A short link passes the pitch command from a mixing lever to a blade grip in a model helicopter's rotor head.

Requirements:
- two 3.5 mm balls, 13.0 mm apart, their axes nearly parallel and square to the link
- it snaps on by hand, comes off for service, and has no play that can be felt
- it swings up to 25° on each ball; each ball's neck begins 1.4 mm behind its centre
- with all servos stalled at full swing, it carries 39 N in pull or push
- the length is fixed; trimming is done elsewhere
- it whirls at up to 4,500 rpm, so it should be light

The head has two, so 6,000 a year.

With a fixed length and a snap fit, one nylon moulding can replace a rod with two screwed ends. Each eye is 5 mm across and only 1.6 mm thick, which leaves room to swing before it meets the ball's neck. The socket is a 3.51 mm sphere with mouths of 3.3 mm, so the eye has to stretch by 0.2 mm to pass the ball, and then holds without felt play.

The web between the eyes is 2 mm wide and 1.6 mm thick. At 39 N it sees 12 MPa. The eye's two walls, about 0.8 mm each, see some 15 MPa. In push, even damp nylon at 1,200 MPa stiffness would buckle only near 48 N. The flat shape leaves a plain mould.

The model, in build123d:

```python
"""Pitch link."""

import math
from build123d import *

Z = Vector(0, 0, 1)
LEVER_BEARING, LEVER_FLANGE = (1.5, 4, 1.2, 2), (5, 0.4)  # one from each side of a lever, which is shut in between their flanges
LEVER_T = LEVER_BEARING[3] + LEVER_BEARING[2] - 2 * LEVER_FLANGE[1]
BALL_D = 3.5
BALL_STAND = 2.8
RING_D, RING_T = 5, 1.6  # the eye of a ball link
SOCKET_D, SOCKET_MOUTH = BALL_D + 0.01, 3.3  # it snaps onto its ball and has no play that can be felt
HEAD_Z = 155.5
FLYBAR_Z = 143
MIXER_X = 8.9
MIXER_GRIP = 11
GRIP_BALL = (-4, -7.5)


def frame(origin, z=Z, x=None):
    return Location(Plane(Vector(origin), x_dir=x, z_dir=Vector(z)))


def outline(points):
    """A sketch through (u, v) or (u, v, corner radius)."""
    with BuildSketch() as sketch:
        Polygon(*[p[:2] for p in points], align=None)
        for p in points:
            if len(p) == 3:
                fillet(sketch.vertices().sort_by_distance((*p[:2], 0))[0], p[2])
    return sketch.sketch


def oblong(u0, u1, v0, v1, r=None):
    return outline([(u, v, r) if r else (u, v) for u, v in ((u0, v0), (u1, v0), (u1, v1), (u0, v1))])


def along_z(sketch, z0, z1, mode=Mode.ADD, taper=0):
    """Extrudes a sketch in x, y."""
    extrude(sketch.moved(Pos(0, 0, z0)), abs(z1 - z0), dir=Z * math.copysign(1, z1 - z0), taper=taper, mode=mode)


def peg(d, at, way, length, mode=Mode.ADD):
    with Locations(frame(at, way)):
        Cylinder(d / 2, length, align=(Align.CENTER, Align.CENTER, Align.MIN), mode=mode)


def link_eye(x=0):
    peg(RING_D, (x, 0, -RING_T / 2), Z, RING_T)


def link_socket(x=0):
    with Locations((x, 0, 0)):
        Sphere(SOCKET_D / 2, mode=Mode.SUBTRACT)
        Cylinder(SOCKET_MOUTH / 2, RING_T, mode=Mode.SUBTRACT)


MIXER_BALL = MIXER_X - LEVER_T / 2 - BALL_STAND
PITCH_LINK = (Vector(*GRIP_BALL, HEAD_Z) - Vector(-MIXER_BALL, -MIXER_GRIP, FLYBAR_Z)).length
length = PITCH_LINK

with BuildPart() as link:
    along_z(oblong(0, length, -1, 1), -RING_T / 2, RING_T / 2)
    for x in (0, length):
        link_eye(x)
        link_socket(x)

result = link.part
```
